The housing of a draught beer tap, made 20,000 a year, in public view, leads beer at 6 bar from a shank to a spout and resists 15 Nm of twist. Along its axis from the front it takes an M12 x 1 plug, a 10.92 mm piston, a 14 mm rubber disc closing forward at 43 mm, a 17.92 mm cone sliding between 54 and 76 mm, and a 21.92 mm spigot with 24 serrations, drawn to the rear end at 86 mm by a 1-1/8-18 nut. Across it come a 13.92 mm lever bearing at 22.5 mm, standing 11 mm up under an M18 x 1 cap; a 12 mm spout, screwed in 23 degrees forward of vertical from 39 mm; and at 66 mm a 12.92 mm spindle, seated 11 mm out under an M17 x 1 nut, whose crank pin, 3.92 mm thick with a stop lug at its root, reaches the cone and may turn 150 degrees at most.

A barrel with bosses on three crossing axes suits hot forging in brass CW617N. The side bosses have 3° of draft, and all roots are blended. Electroless nickel, 8 µm, keeps beer off the brass; chrome gives the bright outside.

The main bore steps up toward the rear, so piston, disc and cone all enter there: 11 mm for the piston, a 45° seat from 42.5 to 46 mm, then 18 mm for the cone. The barrel is 23 mm across, which leaves 2.5 mm round the chamber. At 6 bar the hoop stress is 0.6 × 9 / 2.5 = 2.16 MPa.

The serrations are broached from 77 to 79.7 mm. A 22 mm groove ahead of them takes the chips. Their flanks carry 15 Nm at about 36 MPa.

A window in the side boss lets the crank pin through, and its two straight sides limit the spindle's turn. The spout's socket ends in a plain 2 mm mouth that steadies the tube and hides its thread. Two 2 mm vents open into the piston's bore.

The part in FreeCAD (millimetres):

```python
"""Body."""

import FreeCAD as App
import Part
from FreeCAD import Vector
from math import cos, radians, sin, sqrt, tan

LEVER_X = 22.5
SPINDLE_X = 66
SPOUT_X, SPOUT_LEAN = 39, 23
RUNNING = 0.08  # play on the diameter of running fits
EDGE = 0.4  # broken edges
COUPLING_THREAD = (1.125 * 25.4, 25.4 / 18)  # 1-1/8-18 UNEF faucet coupling
BONNET_THREAD = (18, 1)
SIDE_THREAD = (17, 1)
PLUG_THREAD = (12, 1)
SPOUT_THREAD = (12, 1)
NOSE_D, NOSE_L, BARREL_D = 19, 18, 23
FLARE_X, FLARE_END, FLARE_D = 48, 80, 32
SHOULDER_X, REAR_X = 78, 86
TOP_Z = 21
SIDE_D, SIDE_SHOULDER, SIDE_END = 20, 17.5, 27.5
BOSS_L, BOSS_ROOT_D, BOSS_END_D, BOSS_RIB = 35, 20.5, 17, 6
TOP_BLEND, SIDE_BLEND, SPOUT_BLEND, BOSS_EDGE = 2.5, 1.8, 6, 1
DRAFT = 3
GUIDE_D, SEAT_X, CHAMBER_D = 11, 42.5, 18
SPIGOT_D, SPIGOT_BORE_X = 22, 75
TOP_BORE_D, BALL_STEP_Z, LEVER_HOLE_D = 14, 11, 12
SIDE_BORE_D, SIDE_STEP = 13, 11
WINDOW_R, WINDOW_CORNER = 6, 2
PASSAGE_D, SOCKET_D, SOCKET_L, SOCKET_MOUTH = 9, 12.1, 11, 2  # the plain mouth steadies the spout and hides its thread
SOCKET_TAP, SOCKET_DRILL = SOCKET_L + 2.5, SOCKET_L + 4
VENT_D, AIR_VENT_X, SPOUT_VENT_X, SPOUT_VENT_L = 2, 13.5, 27, 17
PLUG_HEAD_D, PLUG_HEAD_L, PLUG_L = 15, 2, 8
PLUG_TAP = PLUG_L + 2.5
TEETH, TOOTH_FLANK, TOOTH_PLAY = 24, 30, 0.05  # the play is on each flank
TOOTH_ROOT_D = 18.9
TOOTH_ROOT_R = 0.8
SERRATION_D, SERRATION_X = (19.7, 21.5), (77, 79.7)  # in the body, with room for the broach's chips ahead of them
SLOT_D = 4
PIN_D = SLOT_D - RUNNING
LUG_TURN = 150


def plane(x, x_dir, normal):
    """A placement on the bore's axis with the given directions of its x and z."""
    return App.Placement(Vector(x, 0, 0), App.Rotation(x_dir, normal.cross(x_dir), normal, "ZXY"))


def leaning(x, lean):
    """A plane on the bore's axis whose z points down and forward."""
    a = radians(lean)
    return plane(x, Vector(cos(a), 0, -sin(a)), Vector(-sin(a), 0, -cos(a)))


BORE = plane(0, Vector(0, 0, 1), Vector(1, 0, 0))
TOP = plane(LEVER_X, Vector(1, 0, 0), Vector(0, 0, 1))
SIDE = plane(SPINDLE_X, Vector(1, 0, 0), Vector(0, -1, 0))
FAR_SIDE = plane(SPINDLE_X, Vector(1, 0, 0), Vector(0, 1, 0))
SPOUT = leaning(SPOUT_X, SPOUT_LEAN)


def round_piece(placement, *corners):
    """A round piece about the plane's z. A corner of its half section is (diameter, z)."""
    points = [Vector(d / 2, 0, z) for d, z in corners]
    section = Part.Face(Part.makePolygon(points + points[:1]))
    piece = section.revolve(Vector(0, 0, 0), Vector(0, 0, 1), 360)
    piece.Placement = placement
    return piece


def edges_within(shape, corner, opposite):
    """The edges that lie wholly in the box between two corners."""
    box = App.BoundBox()
    box.add(corner)
    box.add(opposite)
    return [edge for edge in shape.Edges if box.isInside(edge.BoundBox)]


def tooth_flank(d, play=0):
    """Where the flank of the shank's tooth gap on +x, moved into the gap by the play, lies at about that diameter."""
    a, centre = radians(TOOTH_FLANK), TOOTH_ROOT_D / 2 + TOOTH_ROOT_R
    return d / 2, (TOOTH_ROOT_R - play) / cos(a) + (d / 2 - centre) * tan(a)


def serration():
    """The outline that is broached in the body."""
    tip, root = (tooth_flank(d, TOOTH_PLAY) for d in SERRATION_D)
    points = []
    for k in range(TEETH):
        a = radians(360 * k / TEETH)
        for (x, y), side in ((root, -1), (tip, -1), (tip, 1), (root, 1)):
            points.append(Vector(x * cos(a) - side * y * sin(a), x * sin(a) + side * y * cos(a), 0))
    return Part.makePolygon(points + points[:1])


def boss_outline(s, d, rib):
    """The spout boss's outline at a distance along the spout."""
    points = []
    for degrees in range(0, 360, 15):
        a = radians(degrees)
        r = d / 2 + rib * max(-cos(a), 0) ** 6
        points.append(SPOUT.multVec(Vector(r * cos(a), r * sin(a), s)))
    curve = Part.BSplineCurve()
    curve.interpolate(points, PeriodicFlag=True)
    return Part.Wire(curve.toShape())


def make_body_form():
    """Barrel and bosses with their blends, as they are forged and polished."""
    rise = (BARREL_D - NOSE_D) / 2
    nose_r = (NOSE_L**2 + rise**2) / (2 * rise)  # the nose runs tangent into the barrel
    nose_mid = Vector(NOSE_L / 2, BARREL_D / 2 - nose_r + sqrt(nose_r**2 - (NOSE_L / 2) ** 2), 0)
    rise, flare_l = (FLARE_D - BARREL_D) / 2, FLARE_END - FLARE_X
    flare_r = (flare_l**2 + rise**2) / (2 * rise)  # and the barrel into the flare
    flare_mid = Vector(FLARE_X + flare_l / 2, BARREL_D / 2 + flare_r - sqrt(flare_r**2 - (flare_l / 2) ** 2), 0)
    front, nose = Vector(0, 0, 0), Vector(0, NOSE_D / 2, 0)
    barrel, flare = Vector(NOSE_L, BARREL_D / 2, 0), Vector(FLARE_X, BARREL_D / 2, 0)
    rim, rear = Vector(FLARE_END, FLARE_D / 2, 0), Vector(FLARE_END, 0, 0)
    profile = Part.Wire([
        Part.LineSegment(front, nose).toShape(),
        Part.Arc(nose, nose_mid, barrel).toShape(),
        Part.LineSegment(barrel, flare).toShape(),
        Part.Arc(flare, flare_mid, rim).toShape(),
        Part.LineSegment(rim, rear).toShape(),
        Part.LineSegment(rear, front).toShape(),
    ])
    form = Part.Face(profile).revolve(Vector(0, 0, 0), Vector(1, 0, 0), 360)

    r = BONNET_THREAD[0] / 2
    form = form.fuse(Part.makeCylinder(r, TOP_Z, Vector(LEVER_X, 0, 0)))
    root = edges_within(
        form, Vector(LEVER_X - r - 1, -r - 1, 1), Vector(LEVER_X + r + 1, r + 1, BARREL_D / 2 + 1)
    )
    form = form.makeFillet(TOP_BLEND, root)

    r = SIDE_D / 2
    for side in (SIDE, FAR_SIDE):  # the far boss is a blind pad
        boss = Part.makeCone(r + SIDE_SHOULDER * tan(radians(DRAFT)), r, SIDE_SHOULDER)
        boss.Placement = side
        form = form.fuse(boss)
        root = edges_within(
            form,
            side.multVec(Vector(-r - 2, -r - 2, 1)),
            side.multVec(Vector(r + 2, r + 2, SIDE_SHOULDER - 0.5)),
        )
        form = form.makeFillet(SIDE_BLEND, root)

    # the rib over the vent fades toward the boss's end
    boss = Part.makeLoft([boss_outline(0, BOSS_ROOT_D, BOSS_RIB), boss_outline(BOSS_L, BOSS_END_D, 0)], True)
    form = form.fuse(boss)
    root = edges_within(
        form, Vector(NOSE_L, -BARREL_D / 2, -BARREL_D / 2 - 1), Vector(FLARE_X, BARREL_D / 2, -1)
    )
    form = form.makeFillet(SPOUT_BLEND, root)
    boss_end = SPOUT.multVec(Vector(0, 0, BOSS_L))
    end_face = min(form.Faces, key=lambda face: face.CenterOfMass.distanceToPoint(boss_end))
    form = form.makeFillet(BOSS_EDGE, end_face.Edges)
    front_face = min(form.Faces, key=lambda face: face.CenterOfMass.x)
    return form.makeFillet(BOSS_EDGE, front_face.Edges)


body = make_body_form()

# Threaded ends for the coupling nut, the bonnet and the side nut
d = COUPLING_THREAD[0]
body = body.cut(round_piece(
    BORE, (0, SHOULDER_X), (FLARE_D - 2, SHOULDER_X), (FLARE_D + 2, SHOULDER_X - 2), (FLARE_D + 2, REAR_X), (0, REAR_X)))
body = body.fuse(round_piece(
    BORE, (0, SHOULDER_X), (d, SHOULDER_X), (d, REAR_X - 1), (d - 2, REAR_X), (0, REAR_X)))
top_face = max(body.Faces, key=lambda face: face.CenterOfMass.z)
body = body.makeChamfer(0.7, top_face.Edges)
d = SIDE_THREAD[0]
body = body.fuse(round_piece(
    SIDE, (0, SIDE_SHOULDER), (d, SIDE_SHOULDER), (d, SIDE_END - 0.7), (d - 1.4, SIDE_END), (0, SIDE_END)))

# Main bore: plug, piston guide, seat, valve chamber, cone guide, serrations, shank's spigot
tip_d, (front, rear) = SERRATION_D[0], SERRATION_X
pilot_d = 2 * tip_d - SPIGOT_D  # the broken edge's cone runs on down to the pilot hole for the broach
body = body.cut(round_piece(
    BORE,
    (0, 0), (PLUG_HEAD_D, 0), (PLUG_HEAD_D, PLUG_HEAD_L), (PLUG_THREAD[0], PLUG_HEAD_L), (PLUG_THREAD[0], PLUG_TAP), (GUIDE_D, PLUG_TAP),
    (GUIDE_D, SEAT_X), (CHAMBER_D, SEAT_X + (CHAMBER_D - GUIDE_D) / 2), (CHAMBER_D, SPIGOT_BORE_X),
    (SPIGOT_D, SPIGOT_BORE_X), (SPIGOT_D, front), (pilot_d, front), (pilot_d, rear - 2 * EDGE), (SPIGOT_D, rear),
    (SPIGOT_D, REAR_X - 1.2), (SPIGOT_D + 1, REAR_X), (0, REAR_X)))
broach = Part.Face(serration()).extrude(Vector(0, 0, rear - front))
broach.Placement = App.Placement(Vector(front, 0, 0), BORE.Rotation)
body = body.cut(broach)

flare = tan(radians(40 / 2))  # of the countersinks
body = body.cut(round_piece(
    TOP,
    (0, 0), (LEVER_HOLE_D, 0), (LEVER_HOLE_D, BALL_STEP_Z), (TOP_BORE_D, BALL_STEP_Z),
    (TOP_BORE_D, TOP_Z - 0.3 / flare), (TOP_BORE_D + 0.6, TOP_Z), (0, TOP_Z)))
body = body.cut(round_piece(
    SIDE,
    (0, SIDE_STEP), (SIDE_BORE_D, SIDE_STEP), (SIDE_BORE_D, SIDE_END - 0.5 / flare), (SIDE_BORE_D + 1, SIDE_END), (0, SIDE_END)))

# for the spindle's pin: its two straight sides stop the lug
stop = Part.makeBox(2 * WINDOW_R, 2 * WINDOW_R, SIDE_STEP, Vector(-WINDOW_R, PIN_D / 2, 0))
window = Part.makeCylinder(WINDOW_R, SIDE_STEP).cut(stop)
window = window.cut(stop.rotated(Vector(0, 0, 0), Vector(0, 0, 1), LUG_TURN - 180))
window = window.makeFillet(WINDOW_CORNER, [edge for edge in window.Edges if edge.BoundBox.ZLength > SIDE_STEP / 2])
window.Placement = SIDE
body = body.cut(window)

d, pitch = SPOUT_THREAD
body = body.cut(round_piece(
    SPOUT,
    (0, 0), (PASSAGE_D, 0), (PASSAGE_D, BOSS_L - SOCKET_DRILL), (d - pitch, BOSS_L - SOCKET_DRILL), (d - pitch, BOSS_L - SOCKET_TAP),
    (d, BOSS_L - SOCKET_TAP), (d, BOSS_L - SOCKET_MOUTH), (SOCKET_D, BOSS_L - SOCKET_MOUTH), (SOCKET_D, BOSS_L), (0, BOSS_L)))

# Vents from the guide to the air and to the spout
for x, length in ((AIR_VENT_X, BARREL_D / 2 + 1), (SPOUT_VENT_X, SPOUT_VENT_L)):
    body = body.cut(Part.makeCylinder(VENT_D / 2, length, Vector(x, 0, 0), Vector(0, 0, -1)))

result = body.removeSplitter()
Part.show(result)
```
